Close the end of a joint bearing and hold its outer rings. That is the task for this part of a six-legged positioning platform.

Datum is the bearing block's end face, on the bore's axis. The bore is 62 mm. The outer ring's face lies 13 mm inside it and must be clamped firmly, whatever the small length errors. A locknut of 45 mm diameter turns in front of the ring, and the shaft behind it ends 1 mm inside the datum face. The block has four M5 threads on a 74 mm circle, at 45° to its seat.

A second, equal bore lies 100 mm to the side, with its own cover. The block's seat is 45 mm below the axis, and nothing may reach it. With the leg leaning 30° at its peak force, the shaft pushes outward with about 4 kN. Workshop dust must stay out. 480 a year.

The cap is a lid with a ring that reaches down to the bearing. I turn it from C45 bar and then drill it.

The ring is 13.5 mm long against a depth of 13 mm. The flange therefore stands 0.5 mm off the block, and the screws clamp the bearing, not the flange. The ring's outside is 61.9 mm, which slides into the bore and leaves only 0.05 mm a side for dust. Its inside is 53 mm, which leaves 4 mm all round the turning locknut. The shaft's end clears the lid by 1.5 mm.

The flange is 88 mm across and 8 mm thick. That leaves 12 mm to its neighbour and keeps it 1 mm above the block's seat. Counterbores sink the M5 heads. At 4 kN each screw carries 1 kN, or 1,000 / 14.2 mm² = 70 MPa on top of its preload.

CAD program (OpenSCAD, mm):

```openscad
// Bearing cap. z = 0 is the flange's underside, 0.5 mm outside the block's end face; +z points away from the block.

$fn = 96;
eps = 0.01;

LEAD_IN = 0.5;  // chamfer at bores, spigots and shaft ends
NIP = 0.5;  // the cap's flange stands this far off the block, so that the cap clamps the outer rings
CLEAR = 5.5;  // M5
COUNTERBORE = [9.5, 5.5];  // diameter, depth
BLOCK_L = 80;
BLOCK_OFFSET = 95;  // along the shaft, from the leg's pivot pin to the block's middle
BLOCK_FACE = BLOCK_OFFSET - BLOCK_L / 2;
BLOCK_END = BLOCK_FACE + BLOCK_L;
JOINT_BEARING = [30, 62, 16];  // 7206
SEAL = [36, 47, 7];
LIP_T = 3;
SEAL_AT = BLOCK_FACE + LIP_T;
NEAR_BEARING = SEAL_AT + SEAL[2];
SPACER_L = 25;
SPACER_BORE = 53;
FAR_BEARING = NEAR_BEARING + JOINT_BEARING[2] + SPACER_L;
JOINT_NUT_AT = FAR_BEARING + JOINT_BEARING[2];
CAP_D = 88;
CAP_T = 8;
CAP_PCD = 74;
CAP_CHAMFER = 1.5;
CAP_SPIGOT = BLOCK_END + NIP - JOINT_NUT_AT;
SPIGOT_D = JOINT_BEARING[1] - 0.1;

// Half section of the cap, to be revolved about z.
module section() {
    polygon([
        [0, 0],
        [SPACER_BORE / 2, 0],
        [SPACER_BORE / 2, -CAP_SPIGOT + LEAD_IN],
        [SPACER_BORE / 2 + LEAD_IN, -CAP_SPIGOT],
        [SPIGOT_D / 2 - LEAD_IN, -CAP_SPIGOT],
        [SPIGOT_D / 2, -CAP_SPIGOT + LEAD_IN],
        [SPIGOT_D / 2, 0],
        [CAP_D / 2 - LEAD_IN, 0],
        [CAP_D / 2, LEAD_IN],
        [CAP_D / 2, CAP_T - CAP_CHAMFER],
        [CAP_D / 2 - CAP_CHAMFER, CAP_T],
        [0, CAP_T]
    ]);
}

// Cuts a counterbored screw hole down from z = 0.
module counterbored(through) {
    translate([0, 0, -through - eps])
        cylinder(d = CLEAR, h = through + 2 * eps);
    translate([0, 0, -COUNTERBORE[1]])
        cylinder(d = COUNTERBORE[0], h = COUNTERBORE[1] + eps);
}

difference() {
    rotate_extrude($fn = 192) section();
    for (k = [0 : 3])
        rotate([0, 0, 45 + 90 * k])
            translate([CAP_PCD / 2, 0, CAP_T])
                counterbored(CAP_T);
}
```
